Four of these hold a plastic-bodied panel meter to its front panel: 8,000 a year.

Take the panel's front face as zero. The panel is 2.66 mm thick behind it, with a 3.4 mm hole. A 0.4 mm toothed washer and a standard M3 nut, 2.4 mm high, go on from the back. In front lies the meter's moulded floor, 2 mm thick at this point, with a flat pad 11 mm across. The dial plate lies directly on the floor, so nothing may stand above it.

The fitter tightens the nut from behind and can't reach the front to hold anything. Tightening must not squeeze the plastic, which would creep and let the meter come loose. Dry indoor air, 5 to 40 °C.

Two demands shape the stud: it must not turn, and the nut's force must go from steel to panel.

A hexagon head, 7 mm across flats and 0.9 mm thick, sinks into the floor flush with its front and keys the stud. Behind it a 5 mm shoulder, 1.1 mm long, passes through the rest of the floor and bears on the panel. The nut clamps panel against shoulder, and the plastic is only held under the hexagon's edge.

The M3 shank is 8 mm long. Panel, washer and nut take 5.5 mm, so 2.5 mm is left to start the nut. The thread begins 1.5 mm from the shoulder, still inside the panel, so the nut can run right home.

At 8,000 a year it is cold headed from C10C wire, with the thread rolled, then zinc plated against rust.

The model, in OpenSCAD:

```openscad
// Meter stud. The hexagon keys it in the base; the shoulder bears on the front plate, so that the nut doesn't load the plastic.

$fn = 96;

DIAL_Z = 2;
STUD_L = 8;
STUD_FLATS = 7;
SHOULDER_D = 5;
SHOULDER_L = 1.1;
play = 0;
eps = 0.01;

module stud() {
    translate([0, 0, SHOULDER_L])
        cylinder(r = (STUD_FLATS + play) / 2 / cos(30), h = DIAL_Z - SHOULDER_L, $fn = 6);
    cylinder(d = SHOULDER_D + play, h = SHOULDER_L + eps);
    translate([0, 0, -STUD_L])
        cylinder(d = 3, h = STUD_L + eps);
}

stud();
```
